Last gear of a toy robot's wheel drive: it takes the torque at 4 to 1 and hands it to a brick-system cross axle. X runs outward along the axle from the robot's middle.

- Inner support: a 2 mm steel pin shared with the opposite gear, reaching X 8.25 at most.
- Outer support: an acetal bearing whose bore narrows from 7.63 mm at X 19.2 to 7.48 at X 27.9.
- Driver: acetal pinion, module 0.5, 10 teeth, shift +0.3, axis 12.5 mm away, X 11.6 to 16.35. The wheel in one piece with it, 18.7 mm across, lies at X 9.15 to 11.6.
- Case ribs face it at X 0.7 and 16.6; the outer one has an 8.2 mm hole.
- The axle, 4.8 across with 1.84 mm ribs, comes from outside as far as X 18.5. It must not slip out in play, but a child pulls it out by hand.

Stall torque is 0.080 N m, and the wheel carries 3 N at X 37. Greased.

Since pinion and bearing are acetal, I mould this in PA6, with 40 teeth for the ratio. They are 4.45 mm wide, nearly the driver's whole length. At stall 0.080 / 0.010 = 8 N acts on them, roughly 10 MPa at the root.

The journal is one piece with the gear. It narrows with the mould's half degree from 7.4 to 7.2 mm, alongside its bearing, so the play stays near 0.28 mm over the whole length. Its cross hole is 9.3 mm deep with parallel flanks. One slot is 1.80 mm wide and grips the 1.84 mm ribs from end to end; the other only guides until near the bottom.

The pin's bore is blind at X 8.3, just past the longest pin. Beyond a 1.4 mm web the hub is cored again. The wheel's rim and web are 1.4 mm too, so that they cool evenly. The hub between web and cross hole doesn't: from X 14.8 to 18.5 its wall is (7.4 - 2.1) / 2 = 2.65 mm, so it cools last and can sink or hold voids. I accept that, since the bearing starts only at X 19.2 and stall puts just 1 MPa of shear on this section.

The part in CadQuery (millimetres):

```python
"""Output gear. The axle runs along Z here: Z is the brief's X, from the same origin in the robot's middle."""

import math
import cadquery as cq

PITCH = 8
CELL = PITCH / 2
GAP = 0.1  # outlines lie this far inside the grid
CROSS_D = 4.9
CROSS_SLOT, GUIDE_SLOT, GUIDE_WEDGE = 1.8, 1.88, 2  # one slot grips its two ribs from end to end, the other guides
DRAFT = 0.5
LEAN = math.tan(math.radians(DRAFT))
MODULE_W = 56 - 2 * GAP
GEAR_M, PRESSURE, SHIFT, BACKLASH = 0.5, math.radians(20), 0.3, 0.1
OUTPUT_N = 40
GEAR_IN, GEAR_OUT = 0.95, 16.35
OUTPUT_X0 = 11.9
STUB_PIN_L = 16
GEAR_BORE = 2.12
SLEEVE_D = 3.9
GEAR_WEB = 1.4
GEAR_PIN_ROOM = 0.6  # end room in the pins' seats and blind bores: ISO 2338 lets a pin be 0.5 over its length
JOURNAL_D = 7.4
AXLE_X = 18.5


def cone(r0, r1, z0, z1):
    return cq.Workplane(obj=cq.Solid.makeCone(r0, r1, abs(z1 - z0), cq.Vector(0, 0, z0), cq.Vector(0, 0, z1 - z0)))


def post(d, z0, z1, grow=False):
    """A round post of diameter d at z0 that narrows by the draft toward z1, or widens."""
    return cone(d / 2, d / 2 + abs(z1 - z0) * (LEAN if grow else -LEAN), z0, z1)


def axle_hole(z0, z1):
    """A cross hole from its mouth at z0 to z1. Its flanks are parallel, so that it grips over its whole length; at the far end the guiding slot closes in too."""
    grip, guide, wedge = CROSS_SLOT / 2, GUIDE_SLOT / 2, z1 - math.copysign(GUIDE_WEDGE, z1 - z0)
    guiding = (
        cq.Workplane("XZ")
        .polyline([(-guide, z0), (guide, z0), (guide, wedge), (grip, z1), (-grip, z1), (-guide, wedge)])
        .close()
        .extrude(CELL, both=True)
    )
    return (
        cq.Workplane("XY", origin=(0, 0, (z0 + z1) / 2))
        .box(PITCH, CROSS_SLOT, abs(z1 - z0))
        .union(guiding)
        .intersect(post(CROSS_D, z1, z0, grow=True))
        .union(cone(CROSS_SLOT + 0.1, CROSS_SLOT - 0.7, z0, z0 + math.copysign(0.8, z1 - z0)))  # lead-in
    )


def involute(angle):
    return math.tan(angle) - angle


def half_tooth(teeth, shift, radius):
    """Half the angle that a tooth takes at this radius."""
    base = GEAR_M * teeth / 2 * math.cos(PRESSURE)
    thick = GEAR_M * (math.pi / 2 + 2 * shift * math.tan(PRESSURE)) - BACKLASH / 2
    return thick / (GEAR_M * teeth) + involute(PRESSURE) - involute(math.acos(min(base / radius, 1)))


def gear(teeth, z0, z1):
    """A wheel with involute teeth, shifted inward, and with a tooth on the X axis."""
    shift, pitch = -SHIFT, GEAR_M * teeth / 2
    root, tip = pitch + GEAR_M * (shift - 1.25), pitch + GEAR_M * (shift + 1)
    foot = pitch * math.cos(PRESSURE)
    middle = (2 * foot + tip) / 3

    def at(tooth, side, radius):
        angle = tooth * 2 * math.pi / teeth + side * half_tooth(teeth, shift, radius)
        return radius * math.cos(angle), radius * math.sin(angle)

    profile = cq.Workplane("XY", origin=(0, 0, z0)).moveTo(*at(0, -1, root))
    for k in range(teeth):
        if k > 0:
            profile = profile.lineTo(*at(k, -1, root))
        profile = (
            profile.lineTo(*at(k, -1, foot))
            .threePointArc(at(k, -1, middle), at(k, -1, tip))
            .lineTo(*at(k, 1, tip))
            .threePointArc(at(k, 1, middle), at(k, 1, foot))
            .lineTo(*at(k, 1, root))
        )
    return profile.close().extrude(z1 - z0)


def web_recess(teeth, z0, z1, hub):
    """Cores a wheel out between its hub and its rim."""
    return (
        cq.Workplane("XY", origin=(0, 0, z0))
        .circle(GEAR_M * (teeth / 2 - SHIFT - 1.25) - GEAR_WEB)
        .circle(hub / 2)
        .extrude(z1 - z0)
    )


end, recess = MODULE_W / 2 - GAP, (GEAR_OUT - OUTPUT_X0 - GEAR_WEB) / 2
bore_end = (STUB_PIN_L + GEAR_PIN_ROOM) / 2
result = (
    gear(OUTPUT_N, OUTPUT_X0, GEAR_OUT)
    .cut(web_recess(OUTPUT_N, OUTPUT_X0, OUTPUT_X0 + recess, SLEEVE_D))
    .cut(web_recess(OUTPUT_N, GEAR_OUT - recess, GEAR_OUT, SLEEVE_D))
    .union(post(SLEEVE_D, GEAR_IN, OUTPUT_X0 + recess, grow=True))
    .union(post(JOURNAL_D + 2 * recess * LEAN, GEAR_OUT - recess, end))
    .cut(axle_hole(end, AXLE_X))
    .cut(cq.Workplane("XY").circle(GEAR_BORE / 2).extrude(bore_end))
    .cut(post(GEAR_BORE, AXLE_X, bore_end + GEAR_WEB))  # cores out the hub
)
```
